Two steered wheels of a rover's axle are kept parallel by a link between their steering arms, and this is its middle piece. The balls at the two arms are 216 mm apart. Each sits in a bought ball end with an M3 stud 5 mm long, whose shoulder is 11 mm from the ball's centre. If one wheel jams near full lock while the servo stalls, the link carries 465 N in push or pull. Other parts of the axle come within 6 mm of its centre line. Toe is set at assembly. Four pieces a year cover the need.

Push decides the diameter, because a long thin rod buckles before it crushes. The length between shoulders is 216 - 22 = 194 mm.

At 5.5 mm diameter, taken as solid over the whole 216 mm, the rod buckles at π² x 69 000 x 44.9 / 216² = 655 N. That is 1.4 times the jammed load: enough, but no more, and a rod bent by a hard knock should be replaced. The diameter matches the ball ends' shanks and leaves over 3 mm to the neighbours.

Each end is tapped M3, 6 mm deep, for the 5 mm stud. Around the thread 16.7 mm² remain, which 465 N loads to 28 MPa. Turning a ball end by one turn changes the length by 0.5 mm, and this sets the toe. With a 194 mm rod both shoulders would already touch at 216 mm between the balls, so the link could be made longer but not shorter. The rod is therefore 193 mm long. Each ball end starts one turn out, with 4.5 mm of its stud in the thread, and threadlocker holds it where the toe is right.

I cut it from 5.5 mm 6061-T6 bar, then face, chamfer and tap it in the lathe.

The part in OpenSCAD (millimetres):

```openscad
// Tie rod.

$fn = 96;

TRACK = 320;
PITCH = 0.5;  // M3
LEAD_IN = 0.3;
KINGPIN_Y = TRACK / 2 - 52;
ROD_END = [5.8, 4, 5, 8, 9, 2.6, 5.5, 11, 3, 5];  // tilts 20 degrees
ROD_D = 5.5;
TIE_ROD_L = 2 * KINGPIN_Y;
eps = 0.01;

d = ROD_D;
length = TIE_ROD_L - 2 * (ROD_END[7] + PITCH);  // each ball end starts one turn out, so that toe can be set both ways
thread = 3;
depth = ROD_END[9] + 1;

// A diameter between two heights, with both ends chamfered.
module step(d, z0, z1, lead = LEAD_IN) {
    hull() {
        translate([0, 0, z0])
            cylinder(h = z1 - z0, r = d / 2 - lead);
        translate([0, 0, z0 + lead])
            cylinder(h = z1 - z0 - 2 * lead, r = d / 2);
    }
}

// A hole down from the origin, with a lead-in chamfer.
module hole(d, depth, lead = LEAD_IN) {
    translate([0, 0, -depth])
        cylinder(h = depth + eps, r = d / 2);
    translate([0, 0, -lead])
        cylinder(h = lead + eps, r1 = d / 2, r2 = d / 2 + lead + eps);
}

// A blind tapped hole down from the origin; the core drill goes two pitches on.
module tapped(d, depth) {
    hole(d, depth, 0.2);
    translate([0, 0, -depth - 2 * PITCH])
        cylinder(h = depth + 2 * PITCH + eps, r = (d - PITCH) / 2);
}

difference() {
    step(d, 0, length);
    translate([0, 0, length])
        tapped(thread, depth);
    rotate([180, 0, 0])
        tapped(thread, depth);
}
```
